- Purpose: keep a 1.5 kg battery pack down in its cradle when a rover drops off a stone (2 g).
- Datum: centre of the pack's underside, z up.
- Pack: 80 (x) x 140 (y) x 72 mm high.
- Cradle: 147 mm long in y, its rim up to z = 17. Flat ears at z = 0, 30 mm wide, reach y = ±92, with holes at y = ±86 over M4 threads.
- A foam pad, 28 x 120 x 5 mm, lies on the pack and should be squeezed to 3.5 mm.
- The box's lid is 131 mm above the datum.
- Two screws, reached from above, must free the pack.
- Dry, inside a closed box; 2 a year.

A rigid hat-shaped strap suits this better than a webbing belt: its height sets the squeeze on the foam each time, however hard the screws are tightened. The underside of its top stands at 72 + 3.5 = 75.5 mm.

It is a laser-cut strip of 5052, 30 mm wide and 2 mm thick, bent four times, the feet first. The legs stand 148 mm apart inside, half a millimetre clear of the cradle at each end. The feet run 16 mm out from them to the ends of the ears. That leaves room for a screw head beyond the bend, and for a key straight down from above.

At 2 g the pack pushes up with 30 N. Taken at the middle of the top, simply supported, this gives 30 × 148 / 4 = 1,110 N mm. The strip's section modulus is 20 mm³, so the stress is 56 MPa, against a yield of 193.

The model, in CadQuery:

```python
"""Battery strap."""

import cadquery as cq

CLEAR = {3: 3.4, 4: 4.5, 5: 5.5, 6: 6.6}  # clearance holes
BATTERY = (80, 140, 72)
STRAP_W, STRAP_T, STRAP_R, STRAP_SPAN, STRAP_FOOT, STRAP_HOLE_Y = 30, 2, 2, 148, 16, 86
FOAM_GAP = 3.5
STRAP_H = BATTERY[2] + FOAM_GAP + STRAP_T
STRAP_HOLES = [(0, s * STRAP_HOLE_Y) for s in (-1, 1)]

inner = STRAP_SPAN / 2
outer = inner + STRAP_T
foot = outer + STRAP_FOOT
low, high = STRAP_T / 2, STRAP_H - STRAP_T / 2

strap = (
    cq.Workplane("YZ")
    .polyline([
        (-foot, 0), (-inner, 0), (-inner, STRAP_H - STRAP_T),
        (inner, STRAP_H - STRAP_T), (inner, 0), (foot, 0),
        (foot, STRAP_T), (outer, STRAP_T), (outer, STRAP_H),
        (-outer, STRAP_H), (-outer, STRAP_T), (-foot, STRAP_T),
    ])
    .close()
    .extrude(STRAP_W / 2, both=True)
)

# inside of the bends, then outside
strap = (
    strap.edges("|X")
    .filter(lambda e: low < e.Center().z < high and abs(e.Center().y) < foot - STRAP_T)
    .fillet(STRAP_R)
)
strap = (
    strap.edges("|X")
    .filter(lambda e: not low < e.Center().z < high and abs(e.Center().y) < inner + STRAP_T + low)
    .fillet(STRAP_R + STRAP_T)
)

holes = cq.Workplane("XY").pushPoints(STRAP_HOLES).circle(CLEAR[4] / 2).extrude(STRAP_T)
strap = strap.cut(holes)

result = strap
```
